- A bar that hangs a toothed blade in a gel-casting tray and lets its height be set. Each tank has four: 8,000 a year.
- Datum: middle of the bar's top edge, on the face that meets the blade.
- The tray's two walls carry the bar in slots 5.3 mm wide at the floor, which lies 11 mm below the datum. There the walls run from 100.3 to 104.3 mm either side of centre.
- A lid passes 1 mm above the datum.
- Blade: 199 mm wide, 1.5 or 2 mm thick, flat against the bar. Two nylon M4 x 10 thumb screws clamp it, 53 mm either side of centre and 9 mm down.
- Behind the blade's face there is 12.5 mm of room before the next comb.
- Pulling the comb from set gel takes about 3 N.
- It is rinsed in water below 60 °C, with mild detergent.

The bar must stay straight and hold a thread in use, so I mould it from polycarbonate.

It is 5 mm thick, with 0.3 mm of play in the slots. The ends are 11 mm high and reach 104 mm from centre. They rest on about 3.7 mm of each wall, with the top edge level with the datum. Between them the bar is 15 mm high, enough to surround the screws.

Nylon screws want a long thread. Bosses, 9 mm in diameter, extend the bar to 9 mm behind the blade's face. A 10 mm screw then engages 8 mm, two diameters, behind the thicker blade. The bosses leave 3.5 mm before the next comb. Pilot holes are cored, then drilled and tapped.

Pockets thin most of the bar to 2.5 mm, so that its wall is more even and it moulds straighter. The ends and the blocks round the screws stay 5 mm thick, so they cool last and may sink slightly. The pockets open on the side away from the blade, where they can be rinsed.

CAD program (CadQuery, mm):

```python
"""Comb back."""

import cadquery as cq

DRAFT = 1
FINE_DRAFT = 0.5
M4 = 4
BACK_L, BACK_H, BACK_T, BACK_WALL, TAB_L, TAB_H = 208, 15, 5, 2.5, 5, 11
THUMB_Y = 53
THUMB_DROP = 9
THUMB_D = 9
THUMB_THREAD = 9
THUMBS = [(THUMB_Y, -THUMB_DROP), (-THUMB_Y, -THUMB_DROP)]


def sunk(outline, z, depth, angle=DRAFT):
    """A body that hangs from an outline at height z and narrows by the draft."""
    return outline.extrude(depth, taper=angle).mirror("XY").translate((0, 0, z))


def back_moulding():
    """The top edge lies on y = 0, the blade's side on z = 0."""
    end, shoulder = BACK_L / 2, BACK_L / 2 - TAB_L
    bar = (
        cq.Workplane("XY")
        .polyline(
            [
                (-end, 0),
                (-end, -TAB_H),
                (-shoulder, -TAB_H),
                (-shoulder, -BACK_H),
                (shoulder, -BACK_H),
                (shoulder, -TAB_H),
                (end, -TAB_H),
                (end, 0),
            ]
        )
        .close()
    )
    bosses = cq.Workplane("XY").pushPoints(THUMBS).circle(THUMB_D / 2)
    # pockets even the wall; they face away from the blade, where they can be rinsed
    pockets = (
        cq.Sketch()
        .rect(BACK_L - 2 * (TAB_L + BACK_WALL), BACK_H - 2 * BACK_WALL)
        .push([(-THUMB_Y, 0), (THUMB_Y, 0)])
        .rect(THUMB_D + 1, BACK_H, mode="s")
        .reset()
        .vertices()
        .fillet(1.5)
    )
    return (
        sunk(bar, 0, BACK_T, FINE_DRAFT)
        .union(sunk(bosses, -BACK_T, THUMB_THREAD - BACK_T))
        .cut(
            cq.Workplane("XY", origin=(0, -BACK_H / 2, -BACK_T))
            .placeSketch(pockets)
            .extrude(BACK_T - BACK_WALL, taper=DRAFT)
        )
    )


back = back_moulding().cut(
    cq.Workplane("XY", origin=(0, 0, -THUMB_THREAD - 1))
    .pushPoints(THUMBS)
    .circle(M4 / 2)
    .extrude(THUMB_THREAD + 2)
)

result = back
```
